A robot's lift shaft passes through a driven nut, whose bearing must be held high above the arm's frame. Datum: the frame's post faces, z = 0, on the shaft's axis; 0° points to the lift motor.

- Frame: four M5 threads at radius 49.5, at ±75° and ±145°, with a 90 mm pilot recess 3 mm deep.
- Bearing: 56 mm body, with a 72 mm flange resting at z = 76; six M4 screws on a 64 mm circle from 30°.
- Six M4 studs, 8 mm long, stand on the same face on an 80 mm circle from 30°, and carry the cover's nose.
- The nut's pulley and belt, 60 mm across, turn between z = 45 and 63. An endless 15 mm belt leaves toward 0° and must go on after the nut is fitted.
- Thrust: 480 N in use, 10 kN downward at a hard stop.
- The cover leaves a radius of 45 at the top and 60 at the foot.
- 600 a year.

The bearing's seat must line up with the frame's pilot, so I turn both in one chucking from 6061-T6 tube.

The holder is a round tower, 88 mm in diameter, with a 74 mm bore that gives the belt 7 mm all round. Its wall is 7 mm thick. A 10 mm roof carries the bearing at z = 76, and an 8 mm flange, 110 mm across, takes the four M5 screws.

A 62 mm wide window faces the motor and clears the belt by about 3.4 mm. It runs from the roof right out through the flange, so an endless belt can be slid up from below on to the fitted nut. The wall that remains has about 1,280 mm² of section, so a 10 kN stop causes 8 MPa on average, and about 20 MPa at the window's edges, where bending adds to it.

The bearing's M4 threads go through the roof. Those for the cover's studs are 9.5 mm deep. Four sit over the wall; the other two lie above the window, and their drilled holes open into it. Holes and window are milled, and the piece is anodised.

The model, in CadQuery:

```python
"""Nut holder. The frame's post faces, z = 0 in the brief, lie at z = 312 here; +x points to the lift motor."""

import math
import cadquery as cq


def tan(degrees):
    return math.tan(math.radians(degrees))


def polar(r, degrees, x=0):
    return (x + r * math.cos(math.radians(degrees)), r * math.sin(math.radians(degrees)))


def both_sides(*places):
    return [(x, side * y) for x, y in places for side in (1, -1)]


PITCH = {4: 0.7}
TAP_DRILL = {4: 3.3}
CLEARANCE = {5: 5.5}
DRILL_POINT, TAP_ROOM = 140, 3  # blind holes are drilled three pitches past the thread
PLAY, LEAD_IN = 0.015, 0.5  # a pilot's clearance on the radius; the chamfer of seats and spigots
RING_R = 28
RING_SCREWS_R, END_SCREWS_R = 32, 40
HOLDER_Z, HOLDER_FLANGE_R, HOLDER_FLANGE_T, HOLDER_PILOT_R, HOLDER_PILOT_H = 312, 55, 8, 45, 2.5
HOLDER_R, HOLDER_ROOM_R, HOLDER_TOP, HOLDER_ROOF, HOLDER_WINDOW = 44, 37, 388, 10, 31
HOLDER_POSTS = both_sides(polar(49.5, 75), polar(49.5, 145))


def tapped_hole(size, depth):
    """A blind tapped hole, from its mouth down: thread, tap drill and point."""
    r, drill_r = size / 2, TAP_DRILL[size] / 2
    drilled = depth + TAP_ROOM * PITCH[size]
    return (
        cq.Workplane("XZ")
        .polyline([(0, 0), (r, 0), (r, -depth), (drill_r, -depth), (drill_r, -drilled),
                   (0, -drilled - drill_r / tan(DRILL_POINT / 2))])
        .close()
        .revolve(360, (0, 0, 0), (0, 1, 0))
        .val()
    )


HOLDER_ROOM_TOP = HOLDER_TOP - HOLDER_ROOF

# pilot, flange and body
holder = (
    cq.Workplane("XY", origin=(0, 0, HOLDER_Z - HOLDER_PILOT_H))
    .circle(HOLDER_PILOT_R - PLAY).extrude(HOLDER_PILOT_H)
    .faces("<Z").edges().chamfer(LEAD_IN)
    .faces(">Z").workplane()
    .circle(HOLDER_FLANGE_R).extrude(HOLDER_FLANGE_T)
    .edges("%CIRCLE").edges(cq.selectors.RadiusNthSelector(-1)).chamfer(LEAD_IN)
    .faces(">Z").workplane()
    .circle(HOLDER_R).extrude(HOLDER_TOP - HOLDER_Z - HOLDER_FLANGE_T)
    .faces(">Z").edges().chamfer(LEAD_IN)
)

# the room, and the ring's seat in its roof
holder = (
    holder.faces("<Z").workplane()
    .circle(HOLDER_ROOM_R).cutBlind(-(HOLDER_ROOM_TOP - HOLDER_Z + HOLDER_PILOT_H))
    .faces("<Z").edges(cq.selectors.RadiusNthSelector(0)).chamfer(LEAD_IN)
    .faces(">Z").workplane()
    .hole(2 * (RING_R + PLAY))
    .edges("%CIRCLE").edges(cq.selectors.RadiusNthSelector(0)).chamfer(LEAD_IN)
)

# the lift belt's window
holder = holder.cut(
    cq.Workplane("XY").box(HOLDER_FLANGE_R + 1, 2 * HOLDER_WINDOW, HOLDER_ROOM_TOP, centered=(False, True, False))
)

# ring screws, end screws and post screws
end_screw = tapped_hole(4, 9.5)
holder = (
    holder.faces(">Z").workplane(origin=(0, 0, HOLDER_TOP))
    .polarArray(RING_SCREWS_R, 30, 360, 6).hole(4, HOLDER_ROOF + 1)
    .cut(
        cq.Workplane("XY", origin=(0, 0, HOLDER_TOP))
        .polarArray(END_SCREWS_R, 30, 360, 6)
        .eachpoint(lambda loc: end_screw.moved(loc), useLocalCoordinates=True, combine=True)
    )
    .cut(
        cq.Workplane("XY", origin=(0, 0, HOLDER_Z))
        .pushPoints(HOLDER_POSTS).circle(CLEARANCE[5] / 2).extrude(HOLDER_FLANGE_T + 1)
    )
)

result = holder
```
